Design the dark trim strip on the robot's left side, which also holds a red lamp lens. Datum: on the floor, midway between the axles; y to the rear, z up; depths are from the shell's side face.

The side bulges with a 2,400 mm radius, widest at y = -10, and leans in by 1°. It has a recess 0.4 deep from y = -56.6 to 65.1 and from z = 51.6 up to 59.6, rising to 66.1 between y = 8 and 16.5. At each end of the recess a slot, 2.3 long in y, leads inside: z 53.9 to 57.6 in front, 55.4 to 62.1 at the rear. Catch edges lie 10.35 deep, 0.25 beyond the strip's ends.

The lens is 43 × 6.5 mm, with a flange 45 × 8.5 × 1, centred at y = 38.5, z = 58.3; its back is 0.1 above the recess.

A claw may pull 10 N at one end. No tool should be needed to fit it. 30,000 a year.

A claw must not lift the strip, so it sits in the recess and is held at both ends from inside. It is an ABS injection moulding, 2.4 mm thick and 2 mm proud, which follows the shell's bulge.

One leg at each end reaches through its slot, with a square 0.7 mm barb behind the catch. To pass the slot a leg bends 0.6 mm over the 10.1 mm that stand free of the strip's back: 1.5 × 1.2 × 0.6 / 10.1² = 1.1% strain, easy for ABS. The barbs point away from the strip and stand beyond its ends, so the mould needs no slide for them.

The front leg is the weak one, about 2.5 × 1.1 mm at the catch. A pull of 10 N there, 1 mm off its middle, gives about 23 MPa, roughly half of what ABS bears. Prying at the lower edge can double that, so it must be tested.

The strip covers the lens's flange and traps it against the shell. The seat is widened at mid-length for the lens's gate stub.

The model, in CadQuery:

```python
"""Left strip."""

import math
import cadquery as cq

DRAFT, RIB_DRAFT, SHUT_OFF = 1, 0.6, 3  # the last where a mould's cavity shuts on its core
SLOPE, RIB_SLOPE, SHUT_SLOPE = (math.tan(math.radians(angle)) for angle in (DRAFT, RIB_DRAFT, SHUT_OFF))
GATE_ROOM = 0.7  # for the vestige of a gate
BARB = 0.7
BARB_LENGTH = 2.4
LEG = 1.2
HALF_WIDTH, WIDEST_Y, SIDE_ARC = 72.5, -10, 2400
HEM = 40
WAIST = 44
RAIL = 90.5
STRIP_Y, STRIP_Z, STRIP_STEP = (-56.5, 65), (51.7, 59.5, 66), (8, 16.5)
STRIP_PROUD, STRIP_SUNK = 2, 0.4
STRIP_LEG_Z, STRIP_CATCH = ((54, 57.5), (55.5, 62)), 10.5
RED_Y, RED_Z, RED_SIZE = 38.5, 58.3, (43, 6.5)
RED_GATE = 3


def snap_leg(y, way, root, catch, middle, width):
    """A snap leg that reaches along x from root: its outer face lies at y, and its barb points to way * y beyond the catch."""
    lean = (root - catch) * RIB_SLOPE
    tip = catch - BARB_LENGTH
    section = [
        (root, y - way * (LEG + lean)),
        (root, y - way * lean),
        (catch, y),
        (catch, y + way * BARB),
        (catch - 0.4, y + way * BARB),
        (tip, y - way * 0.4),
        (tip, y - way * (LEG - 0.1)),
    ]
    leg = cq.Workplane("XY", origin=(0, 0, middle)).polyline(section).close().extrude(width, both=True)

    # The flanks lean as a shut-off, since the steel behind the barb goes on from them
    half = width / 2 + lean
    ends = [(x, half - (root - x) * SHUT_SLOPE) for x in (root + 2, catch - 2 * BARB_LENGTH)]
    wedge = [(x, middle - w) for x, w in ends] + [(x, middle + w) for x, w in ends[::-1]]
    flanks = cq.Workplane("XZ").polyline(wedge).close().extrude(100, both=True)
    return leg.intersect(flanks)


def side_x(y, z=WAIST):
    """Where the barrelled, drafted side of the shell lies."""
    return HALF_WIDTH - SIDE_ARC + math.sqrt(SIDE_ARC ** 2 - (y - WIDEST_Y) ** 2) - (z - WAIST) * SLOPE


def shell_body(inset):
    """The barrelled, drafted body behind the strip."""
    edge, pivot = HALF_WIDTH - inset, HALF_WIDTH - SIDE_ARC
    return (
        cq.Workplane("XZ", origin=(0, WIDEST_Y, 0))
        .polyline([
            (-20, HEM),
            (edge + (WAIST - HEM) * SLOPE, HEM),
            (edge - (RAIL - WAIST) * SLOPE, RAIL),
            (-20, RAIL),
        ])
        .close()
        .revolve(10, (pivot, 0, 0), (pivot, 1, 0))
        .rotate((pivot, WIDEST_Y, 0), (pivot, WIDEST_Y, 1), -5)
    )


def red_place():
    """The middle of a red lens's back, 0.1 above the floor of the shell's recess."""
    turn = math.asin((RED_Y - WIDEST_Y) / SIDE_ARC)
    return cq.Location(cq.Plane(
        origin=(side_x(RED_Y, RED_Z) - STRIP_SUNK + 0.1, RED_Y, RED_Z),
        xDir=(-math.sin(turn), math.cos(turn), 0),
        normal=(math.cos(turn), math.sin(turn), SLOPE),
    ))


def red_seat():
    """A lens's seat in its strip, with a pocket for the gate's vestige whichever way round the lens lies."""
    length, width = (v + 2 * 0.1 for v in RED_SIZE)
    window = cq.Workplane("XY", origin=(0, 0, 1)).rect(length, width).extrude(2.1).edges("|Z").chamfer(1.3)
    flange = cq.Workplane("XY").box(length + 2, width + 2, 2).edges("|Z").fillet(1)
    gate = cq.Workplane("XY").box(RED_GATE + 2, RED_SIZE[1] + 2 + 2 * GATE_ROOM, 2)
    return window.union(flange).union(gate)


(front, rear), (bottom, mid, top), (step0, step1) = STRIP_Y, STRIP_Z, STRIP_STEP
(f0, f1), (r0, r1) = STRIP_LEG_Z

strip = (
    cq.Workplane("YZ", origin=(60, 0, 0))
    .polyline([
        (front, f0), (front + 3, bottom), (rear - 4, bottom), (rear, r0), (rear, r1),
        (rear - 4, top), (step1, top), (step0, mid), (front + 3, mid), (front, f1),
    ])
    .close()
    .extrude(20)
    .intersect(shell_body(0).translate((STRIP_PROUD, 0, 0)))
    .faces("%CONE").edges().chamfer(0.6)
    .cut(shell_body(STRIP_SUNK))
    .cut(cq.Workplane(obj=red_seat().val().moved(red_place())))
)

for y, way, (low, high) in zip(STRIP_Y, (-1, 1), STRIP_LEG_Z):
    middle = (low + high) / 2
    root, catch = side_x(y, low) + 0.5, side_x(y, middle) - STRIP_CATCH
    strip = strip.union(snap_leg(y, way, root, catch, middle, high - low - 0.1))

result = strip
```
